- Holder for two AA cells (13.5 to 14.5 mm across, 49.2 to 50.5 mm long), side by side, head to tail, with an open knife switch at its far end. Cells snap in from above and stay in upside down.
- Datum: middle of the underside. Cell axes are 7.7 mm either side, 8.9 mm up.
- A tubular rivet on each axis at each end: 3 mm barrel, tail curling to 6.4 mm, 2.3 mm from tail seat to head. Heads are 1.2 mm high and stand 1.2 mm off the wall.
- Springs start 0.6 mm off the wall and need 3.9 mm with the longest cell.
- Blade: 0.6 x 6.5 mm, turning on the far plus rivet from 30° outward to 60° inward of upright; stops needed, 10 N at its 28 mm tip. Its heel hangs 6.6 mm below the pivot.
- A 0.25 mm contact on the far minus rivet stands 0.35 mm off the wall and must not turn.
- Two 1.6 mm leads leave at the near end. Each is soldered to a 0.6 mm tag held under a near rivet's head, 6.5 mm from the rivet's axis.
- Stuck down by a 24 x 50 mm tape pad.
- 20,000 a year.

So many small seats in one piece call for injection moulding. ABS is stiff, bonds well to tape and lets thin wings flex.

The length inside is 50.5 + 2.4 + 0.6 + 3.9 = 57.4 mm; with 1.8 mm end walls the tray is 61 mm long. It is 33 mm wide and 15.5 mm high.

Each bay has a 7.3 mm radius. Four wings and a central divider leave a gap of 13.4 mm, so cells snap in. The thinnest catch by only 0.1 mm, and the thickest have less than 0.1 mm of side play; both are to be tested. Floor windows below the wings let the tool form them.

Recesses 0.7 mm deep take most of the rivets' tails and leave 1.1 mm of wall. On the far wall, a 0.35 mm seat carries the contact, and its sloping edge stops the shut blade. Two ledges keep the contact from turning. A block catches the heel of the open blade from 2.6 to 6.2 mm below the pivot, where the heel's 0.4 mm corner radius begins. That is 4.4 mm on average, where 10 N at the tip becomes about 10 × 28/4.4 = 64 N. Over 3.6 x 0.6 mm of heel that is 29 MPa, below ABS's yield of some 40 MPa. Two keyholes let the leads out. Walls have 1° of draft and the divider 0.5° a side, except for the outer faces of the end walls: these are plumb, so the slides that make the rivet holes must form the whole faces.

The model, in CadQuery:

```python
"""Tray."""

import cadquery as cq
from math import asin, cos, degrees, radians, sin, tan

TRAY_W, TRAY_L, TRAY_H, TRAY_R, DRAFT = 33, 61, 15.5, 4, 1
FLOOR, FLOOR_R, END = 1.5, 0.4, 1.8
CELL_X, CELL_Z, BAY_R = 7.7, 8.9, 7.3
WING_FROM, WING_TO, WING_H, WING_R, WAIST_H, GAP_H = 8, 24.8, 12.8, 3, 5.3, 7
DIVIDER_T, DIVIDER_WAIST, DIVIDER_PEAK = 0.9, 11, 20  # it rises to the wings' height between 11 and 20 from the middle
WINDOW_X = 13.1  # floor windows under the wings
FLOOR_HOLE = 2.5
RECESS_D, RECESS = 7.5, 0.7
KEY_D, KEY_X, KEY_Z, KEY_W, KEY_TOP, KEY_WEB = 3.8, 2.3, 4, 1.9, 7.5, 1.2
EYELET_HEAD = 5.5
EYELET_HOLE = 3.2
STACK = 1.2  # between each eyelet's head and the wall
TAG_T = 0.6
BOSS_H = STACK - TAG_T  # under the plus tag
BLADE_W = 6.5
HEEL_X = 2.5
STOP_W, STOP_H, STOP_DROP = 2.2, 1.2, 2.6
SEAT_R, SEAT_H = 4.5, 0.35  # the blade is 0.25 thicker than this gap, and lifts the contact by as much
LEDGE_X, LEDGE_W = 3.4, 1  # two ledges under the contact's foot
FINGER_X = 8.4
BLADE_SHUT = 90 - degrees(asin((SEAT_R + BLADE_W / 2) / (2 * CELL_X)))
SLOPE = tan(radians(DRAFT))
FAR_WALL = cq.Location((0, TRAY_L / 2 - END, CELL_Z), (1, 0, 0), 90 - DRAFT)  # inner face, z into the bay
NEAR_WALL = cq.Location((0, 0, 0), (0, 0, 1), 180) * FAR_WALL
PLUS, MINUS = cq.Location((CELL_X, 0, 0)), cq.Location((-CELL_X, 0, 0))


def trapezoid(width, height, lean, x=0, y=0):
    """The corners of a trapezoid that stands on (x, y). Width is its wider side; its sides lean in by lean, going up."""
    step = height * tan(radians(lean))
    foot, top = width / 2 + min(step, 0), width / 2 - max(step, 0)
    return [(x - foot, y), (x + foot, y), (x + top, y + height), (x - top, y + height)]


def bay(r, lean):
    """The room round both cells at radius r from their axes; its walls lean in by lean, going up."""
    width = 2 * (CELL_X + r + CELL_Z * tan(radians(lean)))
    cells = (
        cq.Workplane("XZ", origin=(0, 0, CELL_Z))
        .slot2D(2 * (CELL_X + r), 2 * r)
        .extrude(TRAY_L / 2, both=True)
    )
    return (
        cq.Workplane("XZ")
        .polyline(trapezoid(width, CELL_Z, lean)).close()
        .extrude(TRAY_L / 2, both=True)
        .union(cells)
    )


def windows():
    """The rooms under the four wings, open through the floor."""
    middle = (
        cq.Workplane("XZ")
        .polyline(trapezoid(2 * WINDOW_X, TRAY_H + 5, -3)).close()
        .extrude(TRAY_L, both=True)
    )
    y, length = (WING_FROM + WING_TO) / 2, WING_TO - WING_FROM + 2
    wings = (
        cq.Workplane("YZ")
        .polyline(trapezoid(length, WING_H, 3, -y)).close()
        .polyline(trapezoid(length, WING_H, 3, y)).close()
        .extrude(TRAY_W, both=True)
    )
    return bay(BAY_R, DRAFT).cut(middle).intersect(wings)


def wall_holes():
    """Eyelet holes with their recesses in both end walls, and two keyholes for the leads in the near one."""
    inner, outer = KEY_WEB / 2, KEY_WEB / 2 + KEY_W
    r = KEY_D / 2
    keyhole = (
        cq.Workplane(cq.Plane(NEAR_WALL))
        .center(0, KEY_Z - CELL_Z)
        .moveTo(inner, KEY_TOP - KEY_Z)
        .lineTo(outer, KEY_TOP - KEY_Z)
        .lineTo(outer, (r**2 - (outer - KEY_X) ** 2) ** 0.5)
        .threePointArc((KEY_X + r, 0), (inner, -((r**2 - (inner - KEY_X) ** 2) ** 0.5)))
        .close()
    )
    face = cq.Face.makeFromWires(keyhole.val())
    key = cq.Solid.extrudeLinear(face, cq.Vector(0, -2 * END, 0))
    holes = cq.Workplane(obj=key).mirror("YZ", union=True)
    flare = 2 * END * tan(radians(1.5 * DRAFT))
    for d, z in ((EYELET_HOLE, BOSS_H), (RECESS_D, RECESS - END)):
        cone = cq.Solid.makeCone(d / 2, d / 2 + flare, 2 * END, cq.Vector(0, 0, z), cq.Vector(0, 0, -1))
        for wall in (FAR_WALL, NEAR_WALL):
            for cell in (PLUS, MINUS):
                holes = holes.union(cq.Workplane(obj=cone.moved(wall * cell)))
    return holes


def divider():
    """The rib between the bays. It stands between the two tags, and ends short of the switch."""
    start, root = END / 2 - TRAY_L / 2, FLOOR / 2
    section = (
        cq.Workplane("XZ")
        .polyline(trapezoid(DIVIDER_T + WING_H * SLOPE, TRAY_H, DRAFT / 2)).close()
        .extrude(TRAY_L / 2, both=True)
    )
    return (
        cq.Workplane("YZ")
        .polyline([(start, root), (WING_TO + 0.4, root), (WING_TO, WING_H), (DIVIDER_PEAK, WING_H), (DIVIDER_WAIST, WAIST_H),
                   (-DIVIDER_WAIST, WAIST_H), (-DIVIDER_PEAK, WING_H), (start, WING_H)])
        .close()
        .extrude(DIVIDER_T, both=True)
        .edges("|X")
        .edges(cq.selectors.BoxSelector((-1, -DIVIDER_PEAK - 1, WAIST_H - 1), (1, WING_TO + 1, TRAY_H)))
        .fillet(1.5)
        .intersect(section)
    )


def tray_room():
    """All that is open between the end walls: above the floor, and round the side walls with their wings."""
    elevation = (
        cq.Workplane("YZ")
        .polyline([(0, 0), (TRAY_L / 2, 0), (TRAY_L / 2, GAP_H), (WING_TO, GAP_H), (WING_TO - 0.4, WING_H),
                   (WING_FROM + 1.5, WING_H), (WING_FROM, WAIST_H), (0, WAIST_H)])
        .close()
        .extrude(TRAY_W, both=True)
        .edges("|X").edges(">Z").fillet(WING_R)
        .edges("|X").edges(cq.selectors.NearestToPointSelector((0, WING_FROM, WAIST_H))).fillet(0.8)
        .edges("|X").edges(cq.selectors.NearestToPointSelector((0, WING_TO, GAP_H))).fillet(0.8)
        .mirror("XZ", union=True)
    )
    sides = bay(TRAY_W / 2 - CELL_X, DRAFT).cut(bay(BAY_R, -DRAFT)).intersect(elevation)
    length = TRAY_L - 2 * END + 2 * (TRAY_H + FLOOR - CELL_Z) * SLOPE
    return (
        cq.Workplane("YZ")
        .polyline(trapezoid(length, TRAY_H, -DRAFT, 0, FLOOR)).close()
        .extrude(TRAY_W, both=True)
        .edges("|X").edges("<Z").fillet(FLOOR_R)
        .cut(sides)
    )


tray = (
    cq.Workplane("XZ")
    .polyline(trapezoid(TRAY_W, TRAY_H, DRAFT)).close()
    .extrude(TRAY_L / 2, both=True)
    .edges("|Y").edges(">Z").fillet(TRAY_R)
    .cut(tray_room())
    .union(divider())
)

# Boss under the plus tag
boss_r = EYELET_HEAD / 2
boss = (
    cq.Workplane(cq.Plane(NEAR_WALL * PLUS))
    .moveTo(-boss_r - CELL_Z * SLOPE, -CELL_Z)
    .lineTo(boss_r + CELL_Z * SLOPE, -CELL_Z)
    .lineTo(boss_r, 0)
    .threePointArc((0, boss_r), (-boss_r, 0))
    .close()
    .extrude(BOSS_H)
)

# Seat of the contact; the shut blade lands along its sloping edge
top_x, top_y = SEAT_R * cos(radians(BLADE_SHUT)), SEAT_R * sin(radians(BLADE_SHUT))
low = top_y - (FINGER_X - top_x) / tan(radians(BLADE_SHUT))
seat = (
    cq.Workplane(cq.Plane(FAR_WALL * MINUS))
    .moveTo(-SEAT_R - CELL_Z * SLOPE, -CELL_Z)
    .lineTo(FINGER_X + (CELL_Z + low) * SLOPE, -CELL_Z)
    .lineTo(FINGER_X, low)
    .lineTo(top_x, top_y)
    .threePointArc((0, SEAT_R), (-SEAT_R, 0))
    .close()
    .extrude(SEAT_H)
)

# Ledges that the contact's foot stands on, one each side of its eyelet, so that it can't turn
ledge_foot = LEDGE_W + 2 * SEAT_R * SLOPE
ledges = (
    cq.Workplane(cq.Plane(FAR_WALL * MINUS))
    .polyline(trapezoid(ledge_foot, CELL_Z - SEAT_R, DRAFT, -LEDGE_X, -CELL_Z)).close()
    .polyline(trapezoid(ledge_foot, CELL_Z - SEAT_R, DRAFT, LEDGE_X, -CELL_Z)).close()
    .extrude(STOP_H)
)

# Block that the open blade's heel lies against
block = (
    cq.Workplane(cq.Plane(FAR_WALL * PLUS))
    .polyline(trapezoid(STOP_W, CELL_Z - STOP_DROP, DRAFT, CELL_Z * SLOPE - HEEL_X - STOP_W / 2, -CELL_Z)).close()
    .extrude(STOP_H)
)

floor_holes = (
    cq.Workplane("XY")
    .pushPoints([(CELL_X, 0), (-CELL_X, 0)])
    .circle(FLOOR_HOLE / 2)
    .extrude(TRAY_H, both=True)
)

result = (
    tray.union(boss).union(seat).union(ledges).union(block)
    .cut(floor_holes)
    .cut(windows())
    .cut(wall_holes())
)
```
